Three leads must get past a set of open gears without being caught. Design the guard; we build 30 a year.

Datum: the aft face of a fixed mount plate, and the axis of the large gear. Angles run from the top, positive to port. Tooth tips:
- large gear, radius 46, on the axis; it turns ±40° with the frame behind it, and is already on that frame when the mount comes up to it
- pinion, radius 10, 54 mm out at 0°
- sensor gear, radius 16, 60 mm out at −44°

The teeth lie 7 to 15 mm aft of the plate, and the sensor's shaft ends 21 mm aft. The rolling frame passes 24.5 mm aft. The plate has M3 threads at radius 56, at 45°, 135° and −135°.

The leads, 2 to 2.6 mm thick with plugs fitted, arrive from loose loops at (y port, z up) = (25, 66), (−25, 66) and (−35, 68.5). Dry air, no load but the leads' tug.

The space is shallow: the sensor's shaft ends at 21 mm and the frame passes at 24.5. A 1.6 mm floor from 21.9 to 23.5 mm fits between, with about 1 mm free on each side.

The wall follows the three tooth circles at 1.5 mm distance and is also 1.6 mm thick. The floor covers only the two small gears. Over the large one it is open to a radius of 47.5 mm, so the shroud can go on the mount first and still pass over that gear.

Three arms of the floor end in 5 mm eyes where the leads arrive. Each eye has a 1.6 mm slit, narrower than any lead, so a lead is pressed in with its plug on and stays there.

Three ears, 3 mm thick, take the M3 screws. Thin walls round overlapping circles, with arms and slits, suit powder-printed PA12, which needs no tool and doesn't conduct if a lead chafes.

The part in CadQuery (millimetres):

```python
"""Roll shroud. Walls in the roll gears, and guides the rolling frame's three leads past them through eyes in its floor.

X runs forward along the large gear's axis, Y to port and Z up. The mount plate's aft face lies at X = 483, so what is 10 mm aft of it lies at X = 473.
"""

from math import atan2, cos, degrees, hypot, radians, sin
import cadquery as cq

CLEARANCE = {2: 2.4, 2.5: 2.9, 3: 3.4, 4: 4.5, 5: 5.5, 6: 6.6}


def around(r, angle):
    """The Y and Z of a point at radius r, its angle taken from Z towards Y."""
    return r * sin(radians(angle)), r * cos(radians(angle))


def across(x):
    """The workplane across the hull at x: its axes are Y and Z."""
    return cq.Workplane("YZ", origin=(x, 0, 0))


MOUNT_X = (483, 495)
GEAR_X = 468
MODULE = 1
GEAR_TEETH = 90
PINION_TEETH = 18
POT_TEETH = 30
PINION_R = MODULE * (GEAR_TEETH + PINION_TEETH) / 2
POT_GEAR_R = MODULE * (GEAR_TEETH + POT_TEETH) / 2
POT_ANGLE = -44
COIL_AT = (25, 66)
SHROUD_GAP, SHROUD_WALL, SHROUD_X, SHROUD_EAR, SHROUD_SCREW_R, SHROUD_ANGLES = 1.5, 1.6, GEAR_X - 8.5, 3, 56, (45, 135, -135)
LEAD_EYES = [COIL_AT, (-COIL_AT[0], COIL_AT[1]), (-35, 68.5)]  # for the leads of main battery, pitch pot and pitch motor


def round_the_gears(x, gap):
    """A block round the three gears, from x forward to the mount plate."""
    block = cq.Workplane("YZ")
    for teeth, r, a in ((GEAR_TEETH, 0, 0), (PINION_TEETH, PINION_R, 0), (POT_TEETH, POT_GEAR_R, POT_ANGLE)):
        gear = across(x).pushPoints([around(r, a)]).circle(MODULE * (teeth / 2 + 1) + gap).extrude(MOUNT_X[0] - x)
        block = gear if block.solids().size() == 0 else block.union(gear)
    return block


mouth = MODULE * (GEAR_TEETH / 2 + 1) + SHROUD_GAP
part = round_the_gears(SHROUD_X, SHROUD_GAP + SHROUD_WALL)

for y, z in LEAD_EYES:
    part = part.union(
        across(SHROUD_X)
        .pushPoints([(y / 2, z / 2)])
        .slot2D(hypot(y, z) + 12, 12, degrees(atan2(z, y)))
        .extrude(SHROUD_WALL)
    )
part = part.cut(across(SHROUD_X).pushPoints(LEAD_EYES).circle(2.5).extrude(SHROUD_WALL))
part = part.cut(across(SHROUD_X).pushPoints([(y, z + 4) for y, z in LEAD_EYES]).rect(1.6, 8).extrude(SHROUD_WALL))

for a in SHROUD_ANGLES:
    part = part.union(
        across(MOUNT_X[0])
        .pushPoints([around(mouth, a)])
        .slot2D(2 * (SHROUD_SCREW_R - mouth) + 9, 9, 90 - a)
        .extrude(-SHROUD_EAR)
    )

part = part.cut(round_the_gears(SHROUD_X + SHROUD_WALL, SHROUD_GAP))
part = part.cut(across(SHROUD_X).circle(mouth).extrude(MOUNT_X[0] - SHROUD_X))
part = part.cut(
    across(MOUNT_X[0])
    .pushPoints([around(SHROUD_SCREW_R, a) for a in SHROUD_ANGLES])
    .circle(CLEARANCE[3] / 2)
    .extrude(-SHROUD_EAR)
)

result = part
```
